This piece joins two crossing shafts in a robot arm: a vertical one that turns it, and a horizontal one that it holds still while the arm swings about it. Datum: where the axes cross, x along the horizontal shaft, y to the back, z up.

The vertical shaft is 25 mm, hollow, and rises from a shoulder at z = -54.5 to -21. It has a 6 mm key facing front and two M5 cross threads at the back, at z = -46 and -28. The horizontal shaft is 25 mm, hollow, and enters from the -x side. Its shoulder stands at x = -24.5, its key (6 x 6 x 14 mm) faces up, and a circlip groove lies just past x = -2. On each shoulder lies a 0.5 mm nylon washer, 34 mm across, which shuts the mouth of this piece's keyway.

Four 2 mm leads pass from one hollow shaft to the other and must stay dry. Torque about x peaks at 60 N m, about z at 25. We build 40 a year.

Both shafts end inside this piece, so it is a 52 mm drum along x on a 38 mm neck, milled from one 6061-T6 block on five sides. The keyways' square corners can't be milled, so both are slotted; the lower one is blind, and may run out on a slope in the 6 mm past its key.

The drum grips the horizontal shaft over 22 mm. Beyond that it opens to a 38 mm chamber, which gives room to fit the circlip and turn the leads, and is tapped for a lid. A 20 mm hole from the neck breaks into the chamber.

At 60 N m the upper key pushes with 4.8 kN on 35 mm², or 137 MPa, which 6061-T6 bears. The neck, 38 mm outside and 25 mm inside, bends at about 14 MPa before allowing for its holes. A 3.2 mm radius blends it into the drum.

Two countersunk M5 screws from the back pull the vertical shaft against its bore and keep the head on. An M4 set screw holds the lower key down in its seat, though it can't close the gap at the key's sides, and an M6 one bears on the horizontal shaft.

The two M5 holes lead past the vertical shaft to the chamber, and under dry heads they would let water in to the leads. So each head is set in a film of non-setting sealant, which is renewed whenever the screw comes out; thread locker shuts the threads of the set screws.

CAD program (build123d, mm):

```python
"""Turret head. About the point where the turret's and the shoulder's axes cross."""

import math
from collections import namedtuple
from build123d import *

UP, DOWN, RIGHT, LEFT, BACK, FRONT = (0, 0, 1), (0, 0, -1), (1, 0, 0), (-1, 0, 0), (0, 1, 0), (0, -1, 0)
LEAD_IN = 0.5  # chamfer at the mouth of a seat
PITCH = {2.5: 0.45, 3: 0.5, 4: 0.7, 5: 0.8, 6: 1, 12: 1.75}
CLEAR = {2.5: 2.9, 3: 3.4, 4: 4.5, 5: 5.5, 6: 6.6}
SUNK_HEAD = 2.24  # ISO 10642, times the thread
AXLE_Z = 90
SIDE_H = 64
DECK_T = 4
DECK_UNDER = AXLE_Z + SIDE_H / 2
DECK_Z = DECK_UNDER + DECK_T
JOINT_SHAFT_D = 25
HUB_GRIP = 22
WHEEL_HUB_L = 16
Stack = namedtuple("Stack", "outside width distance low high face floor")
ARM_STACK, TURRET_STACK = (Stack(outside, width, distance, -WHEEL_HUB_L / 2 - width, WHEEL_HUB_L / 2 + distance + width, WHEEL_HUB_L / 2 + distance + width + 5, floor)
                           for outside, width, distance, floor in ((37, 7, 8, -21.5), (42, 9, 12, -24.5)))
TURRET_END = 67
KEY_W = 6
KEYWAY = 15.3
BASE_T = 6
SHOULDER_Z = 246
PEDESTAL_LOW = -26
NECK_D = 38
HUB_DRUM = 52
HEAD_X = 24
NECK_BLEND = 3.2
TURRET_Z = DECK_Z + BASE_T - PEDESTAL_LOW


def ring(pcd, count, z, start=0, centre=(0, 0)):
    """The points of a bolt circle."""
    turns = [math.radians(start + 360 * k / count) for k in range(count)]
    return [(centre[0] + pcd / 2 * math.cos(t), centre[1] + pcd / 2 * math.sin(t), z) for t in turns]


def shifted(points, way, by):
    return [tuple(Vector(p) + Vector(way) * by) for p in points]


def facing(points, way):
    return [Location(Plane(p, z_dir=way)) for p in points]


def drill(points, way, d, depth):
    """Holes into the face that looks along way."""
    with Locations(*facing(points, way)):
        Cylinder(d / 2, depth, align=(Align.CENTER, Align.CENTER, Align.MAX), mode=Mode.SUBTRACT)


def cone(points, way, mouth, d):
    with Locations(*facing(points, way)):
        Cone(d / 2, mouth / 2, (mouth - d) / 2, align=(Align.CENTER, Align.CENTER, Align.MAX), mode=Mode.SUBTRACT)


def seat(points, way, d, depth):
    drill(points, way, d, depth)
    cone(points, way, d + 2 * LEAD_IN, d)


def tap(points, way, size, depth):
    """Blind tapped holes; the core runs three pitches deeper."""
    drill(points, way, size, depth)
    drill(points, way, size - PITCH[size], depth + 3 * PITCH[size])


def outline(section):
    """A half section, given as (diameter, z) or (diameter, z, chamfer) at each corner, as points (radius, z)."""
    spots, points = [Vector(c[0] / 2, c[1]) for c in section], []
    for k, (corner, spot) in enumerate(zip(section, spots)):
        ends = [spot + (spots[(k + i) % len(spots)] - spot).normalized() * corner[2] for i in (-1, 1)] if len(corner) > 2 else [spot]
        points += [(p.X, p.Y) for p in ends]
    return points


def turned(section):
    with BuildSketch(Plane.XZ) as half:
        Polygon(*outline(section), align=None)
    revolve(half.sketch, Axis.Z)


def block(x, y, z, radius=0, along=Axis.Z, mode=Mode.ADD):
    """A block between two values on each axis, with the edges along one axis rounded."""
    with BuildPart(mode=Mode.PRIVATE) as box:
        with Locations((sum(x) / 2, sum(y) / 2, sum(z) / 2)):
            Box(abs(x[1] - x[0]), abs(y[1] - y[0]), abs(z[1] - z[0]))
        if radius:
            fillet(box.edges().filter_by(along), radius)
    add(box.part, mode=mode)


def both(half):
    return (-half, half)


def cover_pcd(drum):
    return drum - 7.5


NECK_SCREWS = (42, 60)
HUB_ROOM = 38


def output_hub(face, end):
    """Bores a hub along x for the joint shaft, with the room under its cap."""
    seat([(face, 0, 0)], LEFT, JOINT_SHAFT_D, HUB_GRIP)
    seat([(end, 0, 0)], RIGHT, HUB_ROOM, end - face - HUB_GRIP)
    tap([(end, y, z) for y, z, _ in ring(cover_pcd(HUB_DRUM), 4, 0, 45)], RIGHT, 2.5, 6)


HEAD_END, HEAD_SET_X, NECK_SEAT = 23, -10, TURRET_END - TURRET_STACK.face + 0.5
NECK_LOW, NECK_SET_Z = (TURRET_Z + z - SHOULDER_Z for z in (TURRET_STACK.face, 40))
NECK_SUNK = 0.9
NECK_HEADS = [(0, NECK_D / 2 - NECK_SUNK, TURRET_Z + z - SHOULDER_Z) for z in NECK_SCREWS]

with BuildPart() as head:
    with BuildSketch(Plane((-HEAD_X, 0, 0), x_dir=UP, z_dir=RIGHT)):
        Circle(HUB_DRUM / 2)
    extrude(amount=HEAD_X + HEAD_END)
    turned([(0, NECK_LOW), (NECK_D, NECK_LOW), (NECK_D, 0), (0, 0)])
    fillet(head.edges().filter_by(lambda e: e.geom_type not in (GeomType.LINE, GeomType.CIRCLE)), NECK_BLEND)
    output_hub(-HEAD_X, HEAD_END)
    block((-HEAD_X, 0), both(KEY_W / 2), (0, KEYWAY), mode=Mode.SUBTRACT)
    seat([(0, 0, NECK_LOW)], DOWN, JOINT_SHAFT_D, NECK_SEAT)
    drill([(0, 0, NECK_LOW)], DOWN, 20, NECK_SEAT + 5)
    drill([(HEAD_SET_X, -HUB_DRUM / 2, 0)], FRONT, 6, HUB_DRUM / 2)
    block(both(KEY_W / 2), (-KEYWAY, 0), (NECK_LOW, NECK_LOW + 24), mode=Mode.SUBTRACT)
    drill([(0, -NECK_D / 2, NECK_SET_Z)], FRONT, 4, NECK_D / 2)  # its set screw bears on the key
    drill(NECK_HEADS, BACK, CLEAR[5], NECK_D / 2)  # they lead to the chamber, so the heads are set in sealant
    cone(shifted(NECK_HEADS, BACK, NECK_SUNK), BACK, SUNK_HEAD * 5 + 2 * NECK_SUNK, CLEAR[5])

result = head.part
```
